- The lower half of a small robot's shin: it hangs the ankle servo under the bracket that comes down from the knee.
- All sizes in mm, from the ankle servo's axis, which runs across the leg.
- Above: the knee bracket's flat web, 22 wide, its underside 37 above the axis, with an 8 centre hole and four 2.2 holes on a 14 circle, at 45° to the web's length.
- The servo case is 40.5 across the leg and 20 thick, and reaches 30 up from the axis. Pilot holes for 2 mm tapping screws, as (up, fore-aft): output face (20.5, ±7), (27.5, 0), (13.5, 0); opposite face (12.5, ±7), (27.5, ±7).
- Round the axis, opposite the output, an idler horn turns. Its 18 mm ring comes within 0.9 of the case.
- The foot's bracket swings ±70°, its ears 25 or more from the case's middle.
- Stall torque 1.67 N m. 2,000 a year.

The holder is a U of 1 mm aluminium 5052-H32, laser-cut, with two ears that grip the case and a web that bolts to the knee bracket. The ears stand 40.9 mm apart for the 40.5 mm case.

The web's inner face is 6 mm above the case, room for the M2 lock nuts and screw ends of the joint above. Lips 4.5 mm high along both edges stiffen the web.

The ear on the idler side must not touch the turning ring, whose radius is 9 mm. It stops 9.5 mm from the axis. The other ear is rounded and ends at the same distance.

Where an ear meets its bend it is 16.8 mm wide, its weakest section in bending. If one ear took the whole stall torque, the stress there would be 1,670 / (16.8² / 6) = 36 MPa, far below the alloy's yield. The four screws on the opposite face and three on the output face share the load in practice; a fourth hole on the output side is spare.

The web is the weaker place: between each ear and the knee bracket's screws, the torque twists it. Laid flat with its lips it is a strip 27.7 mm wide and 1 mm thick, so half the stall torque gives a shear stress of about 3 × 835 / 27.7 = 90 MPa. The alloy yields in shear at about 110 MPa. The web holds with little to spare, and only while both ears carry: one ear alone would bring it to 181 MPa. Before the series is cut, stall the servo both ways in a first holder and check the web for a lasting twist.

CAD program (CadQuery, mm):

```python
"""Shin holder, drawn upside down: z = 0 is the web's upper face, and the ankle servo's axis runs along x at z = 37."""

import cadquery as cq

T = 1.0
BEND_R = 1.0
SETBACK = BEND_R + T  # from the outside corner of a square bend to its flat
RELIEF = 0.6  # radius of the notch where a bend ends
CORNER_R = 1.0
SCREW_HOLE = 2.2
CENTRE_HOLE = 8.0
SERVO_H = 40.5
ROW_1, ROW_2, ROW_3, ROW_HALF = 12.5, 20.5, 27.5, 7.0  # screw holes of the case
HORN_CIRCLE = 14.0
FIT = 0.4


def pair(row):
    return [(row, -ROW_HALF), (row, ROW_HALF)]


DRIVE_HOLES = [*pair(ROW_2), (ROW_3, 0)]
SPARE_HOLE = (2 * ROW_2 - ROW_3, 0)
IDLER_HOLES = [*pair(ROW_1), *pair(ROW_3)]
FORK_WIDTH = 22.0
LIP = 4.5
LIP_GAP = 0.5
CHANNEL = SERVO_H + FIT + 2 * T  # outside width over the two ears
HOLDER_REACH = 37.0
HOLDER_EAR_END = 9.5  # the square ear stops so far from the axis


def bend(plane, origin, length):
    """A square bend, centred on origin, that folds the web's edge up toward +z."""
    axis = 1 if plane == "XZ" else -1
    return (
        cq.Workplane(plane, origin=origin)
        .rect(length, T, centered=(True, False))
        .revolve(90, (0, SETBACK, 0), (axis, SETBACK, 0))
    )


x, y = CHANNEL / 2 - SETBACK, FORK_WIDTH / 2 - SETBACK
centre = HOLDER_REACH - ROW_2

# web, with the horn's holes and a notch at each corner
web = (
    cq.Workplane("XY")
    .rect(2 * x, 2 * y)
    .circle(CENTRE_HOLE / 2)
    .polarArray(HORN_CIRCLE / 2, 45, 360, 4)
    .circle(SCREW_HOLE / 2)
    .extrude(T)
)
notches = cq.Workplane("XY").rarray(2 * x, 2 * y, 2, 2).circle(RELIEF).extrude(T)
web = web.cut(notches)

# stiffening lip on each long edge
lip = (
    cq.Workplane("XZ", origin=(0, FORK_WIDTH / 2, 0))
    .moveTo(0, SETBACK)
    .rect(2 * (CHANNEL / 2 - T - LIP_GAP), LIP - SETBACK, centered=(True, False))
    .extrude(T)
    .edges("|Y and >Z")
    .fillet(RELIEF)
    .union(bend("XZ", (0, y, 0), 2 * (x - RELIEF)))
)

# round ear at +x for the drive face
drive = (
    cq.Workplane("YZ", origin=(CHANNEL / 2 - T, 0, 0))
    .moveTo(-FORK_WIDTH / 2, SETBACK)
    .lineTo(FORK_WIDTH / 2, SETBACK)
    .lineTo(FORK_WIDTH / 2, centre)
    .threePointArc((0, centre + FORK_WIDTH / 2), (-FORK_WIDTH / 2, centre))
    .close()
    .pushPoints([(0, centre)])
    .circle(CENTRE_HOLE / 2)
    .pushPoints([(v, HOLDER_REACH - u) for u, v in (*DRIVE_HOLES, SPARE_HOLE)])
    .circle(SCREW_HOLE / 2)
    .extrude(T)
)

# square ear at -x for the idler face
idler = (
    cq.Workplane("YZ", origin=(-CHANNEL / 2, 0, 0))
    .moveTo(0, SETBACK)
    .rect(FORK_WIDTH, HOLDER_REACH - HOLDER_EAR_END - SETBACK, centered=(True, False))
    .pushPoints([(0, centre)])
    .circle(CENTRE_HOLE / 2)
    .pushPoints([(v, HOLDER_REACH - u) for u, v in IDLER_HOLES])
    .circle(SCREW_HOLE / 2)
    .extrude(T)
    .edges("|X and >Z")
    .fillet(CORNER_R)
)

ear_bend = bend("YZ", (x, 0, 0), 2 * (y - RELIEF))

result = (
    web.union(lip)
    .union(lip.mirror("XZ"))
    .union(ear_bend)
    .union(ear_bend.mirror("YZ"))
    .union(drive)
    .union(idler)
)
```
